This is the middle piece of a small boat's long wall; we need ten a year. Datum: boat's middle, x along it, z up.
- Joints to the next pieces: x = ±124 and y = -105. Floor panels have dovetail sockets at x = ±75 (8.4 to 12.4 mm wide, 7.2 long); the wall neighbours' flange dovetails, 8 to 12 mm wide and 7 long, enter at y = -209.
- Hull form over a 0.5 mm bonded skin: wall from y = -195, z = 141, leaning in 36° to a flat bottom at z = 55, bilge radius 35.
- Flange, z = 141 to 144, out to y = -222; M3 screws pass up through it into rails on the deck at x = ±100, y = -212.
- 2.9 mm screws 6.5 mm from each end joint, 46.5 and 79.5 mm down the wall.
- M16 cable gland at x = 0, 22 mm down.
- Thruster, 97 mm across: shaft along x at y = -175, z = 48.5, and 57 mm off its wall-parallel seat. Foot 132 x 40, narrowing to 18 at its round ends, its middle at x = 0; two M4 screws 114 apart along x.

It pushes 21 N; ashore it may carry 130 N. Fresh water, sun.

The shaft's place puts the thruster's seat 19 mm inside the leaning wall, so the wall gets a recess with a 138 mm long floor that runs out through the bilge.

I print it in PETG, standing on its flange, in 0.15 mm layers that keep the wall smooth round the screw holes. The wall is 2.4 mm thick, since the bonded skin keeps the water out. Behind the seat it grows to 7.4 mm, because the foot presses there when the boat stands ashore. Two 12 mm bosses take heat-set inserts in 5.6 mm holes, closed by 3 mm of plastic, so the thruster's screws do not open the hull.

The 3.4 mm screw holes leave 4.8 mm to the end joints. Dovetails key it to the floor, and its flange sockets have 0.2 mm of room for epoxy. The flange's screw holes are 7 x 5 mm slots along the boat, which take up what a glued row of sections strays.

The part in CadQuery (millimetres):

```python
"""Side section."""

import math
import cadquery as cq

M3_CLEAR = 3.4
M4_INSERT = (5.6, 10)
LEAD_IN = 0.4
DECK_Z = 150  # its top; the boat stands on its four ducts
DECK_W = 450
DECK_T = 5
SEAL_T = 1
ROW_Y, ROW_PITCH = 212, 50  # the rows of screws round the rim
RIM_W, RIM_T = 444, 3
RIM_Z = DECK_Z - DECK_T - SEAL_T - RIM_T  # underside of the flange
RIM_SLOT = (7, 5)  # along the hull; takes up what five glued sections stray from the deck's holes
TUB_L, TUB_W = 836, 390  # at the flange
KEEL_Z = DECK_Z - 95
FLARE = 36  # lean of all four walls
BILGE_R = 35
SKIN_T, WALL_T = 0.5, 2.4  # three plies of glass cloth on the printed wall
INSIDE = SKIN_T + WALL_T
FLOOR_Z = KEEL_Z + INSIDE
SEAM_X = 124
SEAM_Y, PANEL_L = 105, 150  # seams of the floor
RIB_H = 7
FLOOR_H = WALL_T + RIB_H
KEY_L, KEY_NECK, KEY_W, KEY_GAP = 7, 8, 12, 0.2  # dovetails that key the sections to each other
KEY_IN = 13
STRAP_DOWN, STRAP_PITCH = 63, (13, 33)  # measured down the wall from the flange
GLAND_DOWN = 22
GLAND_D = 16
GLAND_HOLE = GLAND_D + 0.5
RECESS_L, RECESS_UP, RECESS_DOWN, RECESS_R, RECESS_FLANK, RECESS_BLEND = 138, 23, 70, 18, 16, 10
SIDE_RECESS = 19  # depth
BOSS_D, BOSS_H, BACKING_T = 12, 14, 5  # behind the thruster's seat
DUCT_R = 48.5
PAD_X = 49
BRACKET_W = 40
BRACKET_T = 8
BRACKET_HOLES = 114
AXIS_OFF = PAD_X + BRACKET_T  # from the floor of the recess to the shaft
SIN, COS, TAN = (f(math.radians(FLARE)) for f in (math.sin, math.cos, math.tan))


def on_wall(down=0, out=0):
    """A place on the outside of a wall: x along it, y up it, z out of it."""
    origin = (0, -TUB_W / 2 + down * SIN - out * COS, RIM_Z - down * COS - out * SIN)
    return cq.Workplane(cq.Plane(origin=origin, xDir=(1, 0, 0), normal=(0, -COS, -SIN)))


def on_recess(inset=0):
    """The middle of a thruster's seat, so far down that its duct meets the floor."""
    down = (RIM_Z - DUCT_R - (AXIS_OFF - SIDE_RECESS) * SIN) / COS
    return on_wall(down, -SIDE_RECESS - inset)


def recess(inset):
    """The hollow that a thruster sits in; it runs out through the bilge."""
    flank = math.atan2(RECESS_FLANK, SIDE_RECESS)
    grow = 2 * inset * math.tan(flank / 2)
    length, width, height = RECESS_L + grow, RECESS_UP + RECESS_DOWN + grow, 2 * SIDE_RECESS
    spread = height * math.tan(flank)
    hollow = (
        cq.Workplane()
        .wedge(length, height, width, -spread, -spread, length + spread, width + spread, centered=(True, False, True))
        .rotate((0, 0, 0), (1, 0, 0), 90)
        .edges("not #Z")
        .fillet(RECESS_R + inset)
    )
    place = on_recess(inset).center(0, (RECESS_UP - RECESS_DOWN) / 2).plane.location
    return cq.Workplane(obj=hollow.val().moved(place))


def tub(inset):
    """The solid form of the hull, inset from the outside of its skin. It rises past the flange."""
    bottom = KEEL_Z + inset
    half = TUB_W / 2 - ((RIM_Z - bottom) * TAN + inset / COS)
    top_half = half + DECK_Z * TAN
    plain = (
        cq.Workplane("YZ", origin=(-TUB_L / 2, 0, 0))
        .polyline([(-half, bottom), (half, bottom), (top_half, bottom + DECK_Z), (-top_half, bottom + DECK_Z)])
        .close()
        .extrude(TUB_L)
        .edges("|X and <Z")
        .fillet(BILGE_R - inset)
    )
    hollow = recess(inset)
    surfaces = [plain.shells().val(), hollow.shells().val()]

    def at_mouth(edge):
        middle = cq.Vertex.makeVertex(*edge.positionAt(0.5).toTuple())
        return all(surface.distance(middle) < 0.001 for surface in surfaces)

    return plain.cut(hollow).edges().filter(at_mouth).fillet(RECESS_BLEND - inset)


def printed_shell():
    """The printed hull along this side: wall, flange, the rib along the floor, and the pad and bosses behind the thruster."""
    flange = cq.Workplane(origin=(0, 0, RIM_Z)).box(TUB_L, RIM_W, RIM_T, centered=(True, True, False))
    rib = cq.Workplane(origin=(0, -SEAM_Y, FLOOR_Z)).box(TUB_L, 2 * WALL_T, RIB_H, centered=(True, True, False))
    pad = (
        on_recess(SKIN_T + WALL_T / 2)
        .rect(BRACKET_HOLES + BOSS_D + 2 * WALL_T, BRACKET_W)
        .extrude(-(WALL_T / 2 + BACKING_T))
    )
    seat_screws = [(-BRACKET_HOLES / 2, 0), (BRACKET_HOLES / 2, 0)]
    bosses = on_recess(SKIN_T).pushPoints(seat_screws).circle(BOSS_D / 2).extrude(-BOSS_H)
    inserts = (  # blind, so the hull stays tight
        on_recess(SKIN_T).pushPoints(seat_screws).circle(M4_INSERT[0] / 2).extrude(-(M4_INSERT[1] + 1))
    )
    rim_slots = (
        cq.Workplane(origin=(0, 0, RIM_Z))
        .pushPoints([(-2 * ROW_PITCH, -ROW_Y), (2 * ROW_PITCH, -ROW_Y)])
        .slot2D(*RIM_SLOT)
        .extrude(RIM_T)
    )
    splice_screws = (
        on_wall(STRAP_DOWN)
        .rarray(2 * SEAM_X - STRAP_PITCH[0], STRAP_PITCH[1], 2, 2)
        .circle(M3_CLEAR / 2)
        .extrude(-2 * INSIDE)
    )
    gland = on_wall(GLAND_DOWN).circle(GLAND_HOLE / 2).extrude(-2 * INSIDE)
    return (
        tub(SKIN_T)
        .union(flange)
        .cut(tub(INSIDE))
        .union(rib)
        .union(pad)
        .union(bosses)
        .cut(inserts)
        .cut(rim_slots)
        .cut(splice_screws)
        .cut(gland)
    )


def dovetail(height, gap=0):
    """A key that reaches along x from a seam, with a lead-in at both ends; with a gap for the epoxy, its socket."""
    neck, head = KEY_NECK / 2 + gap, KEY_W / 2 + gap
    key = (
        cq.Workplane()
        .polyline([(0, -neck), (KEY_L + gap, -head), (KEY_L + gap, head), (0, neck)])
        .close()
        .extrude(height)
    )
    if not gap:
        key = key.edges("#Z and (not <X)").chamfer(LEAD_IN)
    return key


SIDE_KEY_Y = KEY_IN - RIM_W / 2

section = printed_shell().intersect(
    cq.Workplane(origin=(0, -DECK_W / 2, 0)).box(
        2 * SEAM_X, DECK_W / 2 - SEAM_Y, RIM_Z + RIM_T, centered=(True, False, False)
    )
)

# They go together from above and hold the tub in shape while the epoxy cures.
for x, turn in ((-SEAM_X, 0), (SEAM_X, 180)):
    socket = dovetail(RIM_T, KEY_GAP).rotate((0, 0, 0), (0, 0, 1), turn)
    section = section.cut(socket.translate((x, SIDE_KEY_Y, RIM_Z)))
for x in (-PANEL_L / 2, PANEL_L / 2):
    key = dovetail(FLOOR_H).rotate((0, 0, 0), (0, 0, 1), 90)
    section = section.union(key.translate((x, -SEAM_Y, KEEL_Z + SKIN_T)))

result = section
```
